An infrared obstacle sensor for a drone sits in a small box with an open front. Your part closes that front, and must keep the emitters' light from reaching the receiver inside the box.

Datum: centre of the opening; x to the craft's left, z up, depth measured inward.

- Box: outside 21.8 x 16.4 mm, corner radius 4. Opening 19.4 x 14.2 mm, 22.1 mm deep.
- The emitters lie in the lower room, the receiver under the roof. A ledge along the box's sides and back has its underside at z 3.8 in front, falling to 3.55 at the back. It is 1.2 mm wide at the sides and 1.5 mm at the back, and begins at depth 1.6.
- Front emitter: on the centre line, shining forward through a 3.2 mm aperture.
- Three 0.4 mm wires go from receiver to lower room at x −7, depth 19.8.
- The box's roof has an open 4.8 mm hole at x −4.3, depth 17.
- A dark pane, 17.6 x 11.6 x 0.8 mm with a 5.2 mm hole in its middle, lies flush in your front.

Handling loads only, dry outdoor use. 100,000 a year.

Light must not pass from the lower room to the upper, so the cap brings the dividing floor with it. Cap and floor are one ABS moulding, drawn along the box's depth.

The floor reaches 21.9 mm into the box, 0.2 mm short of its back. It tapers from 1.5 mm at the root to about 1.0 mm at the tip, so that it leaves the mould. It lies under the box's ledge, and the overlap blocks a straight path for light along the edges, except in front. There the spigot ends at depth 1.4 and the ledge begins at 1.6, so a slit of 0.2 x 0.4 mm is open straight up at each side of the floor: as drawn, the part lets light through. The floor must be made as wide as the spigot, 19.3 mm, as far as depth 2.4, which takes the wide part 0.8 mm under the ledge; cement round the spigot fills the play that is left. A notch at the tip, 1.6 mm wide, passes the receiver's wires; cement, put in through the hole in the roof, seals it afterwards.

A tube with a 3.6 mm bore surrounds the front emitter's path and joins the floor, so stray light stays inside it.

In front, a recess 0.8 mm below the face takes the pane with 0.1 mm of play. A rim round it stands 0.25 mm proud, so the recess is 1.05 mm deep at its edge. A 5 mm ring round the aperture fills the pane's hole and centres it.

A spigot 1.4 mm long enters the box with about 0.1 mm of play a side, and locates the cap while its cement sets.

The part in FreeCAD (millimetres):

```python
"""Head cap. The brief's datum, the centre of the opening, lies here at (0, -52.8, 66.4); depth runs toward +y."""

import math
import FreeCAD as App
import Part
from FreeCAD import Vector

COVE = 0.55
DRAFT = 1.0
HEAD_HALF, HEAD_Z, HEAD_R = 10.9, (58.2, 74.6), 4.0
HEAD_FRONT, HEAD_SEAM, HEAD_BACK = -58.9, -52.8, -29.4
HEAD_MID = sum(HEAD_Z) / 2
APERTURE = 3.4
PANE_W, PANE_H, PANE_T, PANE_RING = 17.6, 11.6, 0.8, 5.0
BAFFLE_Z, BAFFLE_T, RECEIVER_WAY = 69.25, 1.4, (-7.0, -33.0)  # light-tight floor between emitters and receiver, and where its wires pass


def slope(degrees):
    return math.tan(math.radians(degrees))


def both(half):
    """A symmetric outline from its corners at x >= 0."""
    return [*half, *[(-c[0], *c[1:]) for c in reversed(half) if c[0]]]


def oblong(x0, x1, y0, y1, r=0):
    return [(x0, y0, r), (x1, y0, r), (x1, y1, r), (x0, y1, r)]


def outline(corners, at, grow=0.0):
    """The wire through counterclockwise corners (x, z, radius), moved outward by grow, at y = -at."""
    spots = [Vector(c[0], -at, c[1]) for c in corners]
    bends = []
    for k, here in enumerate(spots):
        come = (here - spots[k - 1]).normalize()
        go = (spots[(k + 1) % len(spots)] - here).normalize()
        here = here + (come + go).cross(Vector(0, -1, 0)) * (grow / (1 + come.dot(go)))
        r = corners[k][2] if len(corners[k]) > 2 else 0
        if r:
            r, half = r + grow, math.acos(come.dot(go)) / 2
            bends.append([
                here - come * (r * math.tan(half)),
                here + (go - come).normalize() * (r / math.cos(half) - r),
                here + go * (r * math.tan(half)),
            ])
        else:
            bends.append([here])
    edges = []
    for bend, after in zip(bends, bends[1:] + bends[:1]):
        if len(bend) == 3:
            edges.append(Part.Arc(*bend).toShape())
        edges.append(Part.LineSegment(bend[-1], after[0]).toShape())
    return Part.Wire(edges)


def prism(corners, start, end, draft=DRAFT, grow=0.0):
    """An outline drawn from start to end, narrowing by the draft."""
    first = outline(corners, start, grow)
    if not draft:
        return Part.Face(first).extrude(Vector(0, start - end, 0))
    return Part.makeLoft([first, outline(corners, end, grow - abs(end - start) * slope(draft))], True, True)


def stack(corners, levels):
    """An outline through levels (height, grow): chamfers and double draft."""
    return Part.makeLoft([outline(corners, at, grow) for at, grow in levels], True, True)


def peg(d, start, end, draft=0.0):
    """A boss or core pin on the head's centre line, d across at start, narrowing toward end."""
    foot = Vector(0, -start, HEAD_MID)
    way = Vector(0, math.copysign(1, start - end), 0)
    long = abs(end - start)
    if draft:
        return Part.makeCone(d / 2, d / 2 - long * slope(draft), long, foot, way)
    return Part.makeCylinder(d / 2, long, foot, way)


HEAD_SECTION = both([(HEAD_HALF - 0.15, HEAD_Z[0], HEAD_R), (HEAD_HALF, HEAD_MID), (HEAD_HALF - 0.15, HEAD_Z[1], HEAD_R)])
HEAD_ROOM_SECTION = oblong(-HEAD_HALF + 0.1, HEAD_HALF - 0.1, *HEAD_Z, HEAD_R)
PANE = oblong(-PANE_W / 2, PANE_W / 2, -PANE_H / 2, PANE_H / 2, 2.4)

pane, front = [(x, z + HEAD_MID, r) for x, z, r in PANE], -HEAD_FRONT
cap = stack(HEAD_SECTION, [(-HEAD_SEAM, -0.25), (-HEAD_SEAM + 0.25, 0), (front - 0.7, -0.15), (front, -0.7)])
cap = cap.fuse(prism(pane, front - 0.5, front + 0.25, 10, 1.1))  # rim of the window
cap = cap.fuse(prism(HEAD_ROOM_SECTION, -HEAD_SEAM + 0.8, -HEAD_SEAM - 1.4, 0, -1.17))  # spigot
room_end = front - PANE_T - 1.05
cap = cap.cut(prism(HEAD_ROOM_SECTION, -HEAD_SEAM - 2, room_end, 1, -2.2))
cap = cap.cut(prism(pane, front - PANE_T, front + 1, 0, 0.1))
cap = cap.fuse(peg(PANE_RING, front - PANE_T - 0.3, front + 0.15))

# the baffle, with a notch for the receiver's wires that its cement seals, and a tube round the front emitter
wall, tip = front - PANE_T - 1.0, -HEAD_BACK + 1.5
baffle = oblong(1.6 - HEAD_HALF, HEAD_HALF - 1.6, BAFFLE_Z - BAFFLE_T / 2, BAFFLE_Z + BAFFLE_T / 2)
cap = cap.fuse(prism(baffle, wall, tip, 0.5, 0.05))
notch = oblong(RECEIVER_WAY[0] - 0.8, RECEIVER_WAY[0] + 0.8, BAFFLE_Z - 1, BAFFLE_Z + 1)
cap = cap.cut(prism(notch, tip - 1, 0.5 - RECEIVER_WAY[1], 0))
cap = cap.fuse(peg(APERTURE + 2.3, wall, -HEAD_SEAM - 0.4, DRAFT)).removeSplitter()

# the sharp inside corners: round the room's floor, and along the baffle where it meets the walls and the tube
corners = []
for edge in cap.Edges:
    c = edge.CenterOfMass
    on_floor = abs(c.y + room_end) < 0.01
    on_baffle = (
        abs(c.x) < HEAD_HALF - 2
        and -room_end < c.y < HEAD_SEAM + 0.8
        and abs(abs(c.z - BAFFLE_Z) - BAFFLE_T / 2 - 0.02) < 0.05
    )
    if on_floor or on_baffle:
        corners.append(edge)
cap = cap.makeFillet(COVE, corners)

cap = cap.cut(peg(APERTURE + 0.2, wall, -HEAD_SEAM - 0.5, -DRAFT))
cap = cap.cut(peg(APERTURE - 0.2, front - 3, front + 1))

result = cap
Part.show(result)
```
